Drummers hit the rim of this electronic pad as well as its head, and the part asked for here makes those strokes quiet and keeps sticks off the hard edge. It sits on a round plastic wall whose top is 60 mm above the pad's underside, with radii of 107 mm inside and 110 mm outside, narrowing downward by 1 degree. A bead at height 59 stands 0.6 mm proud outside, except for 32 degrees above the clamp. Within the wall a tensioning hoop of 100.6 mm radius moves up and down, its top at 56.5; the mesh lies at 56. The clamp's cheeks reach up to 46; between them two screw heads, 8 mm across and centred at 116.3 mm radius, reach up to 48.5. Strokes load it with 100 N, and the pad may be 260 mm across. It must go on by hand and stay on; 60,000 a year.

Rubber does the quieting and the holding at once, so there are no fasteners. I choose EPDM, compression moulded and parted at its widest. The ring is drawn 0.6 mm smaller in radius than the wall it grips, a stretch of about 0.5 percent that hands manage easily. A matching groove catches under the bead, and at 0.6 mm it is shallow enough to strip off the mould's core.

Over the wall's top lie 4.5 mm of rubber, which bring the rim to 64.5 mm, 8.5 above the mesh: a low stick meets rubber first. The outer side is about 5 mm thick and reaches down to 50, clear of the cheeks and of the clamp's two screw heads. The heads set that height: stretched onto the wall, the lower edge runs out past 114 mm radius, over their rounded tops. At 48 it would foul them, as they stand up to 0.5 mm higher; at 50 it leaves 1.5 mm above them. A 3 mm inner skirt ends at 53. Its face at 104 mm radius leaves over 3 mm to the hoop, so a rim stroke does not touch the tensioning. The top edges are rounded 4.5 mm inside and 6 mm outside. Overall it measures 230 mm.

CAD program (OpenSCAD, mm):

```openscad
// Rim cover.

$fn = 96;

DRAFT = 1;
WALL = 3;
WALL_R = 109.5;  // lower edge of the outer wall
WALL_Z = 29;
BEAD_R = 110.6;  // bead that holds the rim cover
BEAD_Z = 59;
BODY_H = 60;
RIM_R = [104, 115.5];  // its lower edge clears the clamp's screw heads
RIM_Z = [50, 64.5];
RIM_ROUND = [4.5, 6];
RIM_SKIRT_Z = 53;  // its inner skirt, and how far it is drawn into the wall that it grips
RIM_STRETCH = 0.6;

function lean(height, angle = DRAFT) = height * tan(angle);

function unit(v) = v / norm(v);

// Arc that rounds the convex corner p between its neighbours a and b, counterclockwise.
function rounded(a, p, b, radius) =
    let (
        u = unit(a - p),
        v = unit(b - p),
        half = acos(u * v) / 2,
        centre = p + unit(u + v) * radius / sin(half),
        from = p + u * radius / tan(half) - centre,
        start = atan2(from.y, from.x),
        sweep = 180 - 2 * half,
        steps = ceil($fn * sweep / 360)
    )
    [for (i = [0 : steps])
        centre + radius * [cos(start + sweep * i / steps), sin(start + sweep * i / steps)]];

// A polygon from counterclockwise (x, y) corners; a third figure rounds that corner.
module outline(corners) {
    n = len(corners);
    points = [for (c = corners) [c.x, c.y]];
    polygon([
        for (i = [0 : n - 1])
            each len(corners[i]) == 3
                ? rounded(points[(i + n - 1) % n], points[i], points[(i + 1) % n], corners[i][2])
                : [points[i]]
    ]);
}

// A solid of revolution from (r, z) corners.
module turned(corners) {
    rotate_extrude($fn = 360)
        outline(corners);
}

inner = RIM_R[0];
outer = RIM_R[1];
low = RIM_Z[0];
top = RIM_Z[1];
wall_in = WALL_R - WALL + lean(BODY_H - WALL_Z);
wall_out = WALL_R + lean(BEAD_Z - WALL_Z) - RIM_STRETCH;

turned([
    [inner, RIM_SKIRT_Z, 1],
    [wall_in, RIM_SKIRT_Z],
    [wall_in, BODY_H],
    [wall_out, BODY_H],
    [BEAD_R - RIM_STRETCH, BEAD_Z],
    [wall_out, BEAD_Z],
    [wall_out - lean(BEAD_Z - low), low],
    [outer - 1.5, low, 1],
    [outer, top, RIM_ROUND[1]],
    [inner, top, RIM_ROUND[0]]
]);
```
